Turned by an open spanner, this nut closes the collet that centres the tap in a drill-press tapping head, squeezing it with about 1,000 N in all round the shank. Measured from the spindle's front end, the collet stands between 2.2 and 10.7 mm forward, tapers at 16 degrees to the axis from 13.5 mm across at its back to 8.65 mm at its front, and must close by 1 mm all round; an M15 x 1 thread runs 5.7 mm back along the spindle to a relief, a shoulder follows at 7.7 mm, and a sleeve of 19.5 mm bore surrounds the spindle from 1 mm back. Shanks of up to 6.5 mm pass through, the front 10 mm of the head must stay within 22 mm across for work beside walls, and 1,500 a year will meet chips, cutting oil and frequent tap changes.

Closing 1 mm on a 16 degree cone takes 1 / tan 16° = 3.5 mm of nut travel, and that sets the length. At 18 mm overall the nut has 4 mm on the spindle when open, and when closed it stops 0.2 mm short of the shoulder.

The cone slides on the collet at every tap change, so the nut is turned from 16MnCr5, case-hardened, and its cone ground. With a friction of 0.1, 1,000 N of squeeze pulls on the thread with 1,000 × tan 21.7° = 400 N, which is little for M15.

The cone narrows to a 7.2 mm mouth, which clears the largest shank by 0.35 mm all round. An undercut behind the cone gives the threading tool its run-out and the spindle's end its room.

Outside, 19 mm keeps the nose slim and lets the nut enter the sleeve. Two flats, 17 mm apart and 5 mm wide, sit far enough forward that 4 mm stays clear for the spanner with the nut closed.

CAD program (build123d, mm):

```python
"""Chuck nut, from its front face, with z pointing back along the spindle.

The spindle's front end lies at z = 14 with the nut open, and at z = 10.5 with it closed.
"""

import math
from build123d import *

UP = (Align.CENTER, Align.CENTER, Align.MIN)
BREAK = 0.3  # broken edges
NUT_THREAD = 15
NUT_D = 19
NUT_L, NUT_AF, NUT_FLAT, NUT_MOUTH = 14, 17, (7.5, 12.5), 7.2
NUT_SKIRT_D, NUT_END, CONE_FROM, CONE_TO, CONE_ANGLE = 17.5, 18, 0.7, 10.3, 16
CONE = math.tan(math.radians(CONE_ANGLE))
NUT_OUT = [(NUT_D, 0, BREAK), (NUT_D, NUT_L, BREAK), (NUT_SKIRT_D, NUT_L), (NUT_SKIRT_D, NUT_END, BREAK)]
NUT_CONE = [(NUT_MOUTH, CONE_FROM), (NUT_MOUTH + 2 * CONE * (CONE_TO - CONE_FROM), CONE_TO)]
NUT_IN = [(NUT_MOUTH + 2 * CONE_FROM, 0), *NUT_CONE, (NUT_THREAD, CONE_TO), (NUT_THREAD, NUT_END)]
NUT_UNDERCUT = (15.1, CONE_TO, CONE_TO + 2)


def section(outside, inside=None):
    """Half section of a turned piece, solid if it has no inside."""
    rows = outside + (inside or [(0, outside[0][1]), (0, outside[-1][1])])[::-1]
    with BuildSketch(Plane.XZ) as half:
        Polygon(*[(d / 2, z) for d, z, *_ in rows], align=None)
        for d, z, size in [row for row in rows if len(row) == 3]:
            chamfer(half.vertices().sort_by_distance((d / 2, z, 0))[0], size)
    return half.sketch


def band(d, start, end, other):
    """Half section of a plain ring or groove between two diameters."""
    return section([(max(d, other), start), (max(d, other), end)], [(min(d, other), start), (min(d, other), end)])


def radial(r, z, angle=0):
    """A place on a turned piece, with its own z pointing outward."""
    return Rot(0, 0, angle) * Pos(r, 0, z) * Rot(0, 90, 0)


with BuildPart() as nut:
    revolve(section(NUT_OUT, NUT_IN))
    revolve(band(*NUT_UNDERCUT, NUT_MOUTH), mode=Mode.SUBTRACT)
    with Locations([radial(NUT_AF / 2, sum(NUT_FLAT) / 2, angle) for angle in (0, 180)]):
        Box(NUT_FLAT[1] - NUT_FLAT[0], NUT_D, NUT_D, align=UP, mode=Mode.SUBTRACT)

result = nut.part
```
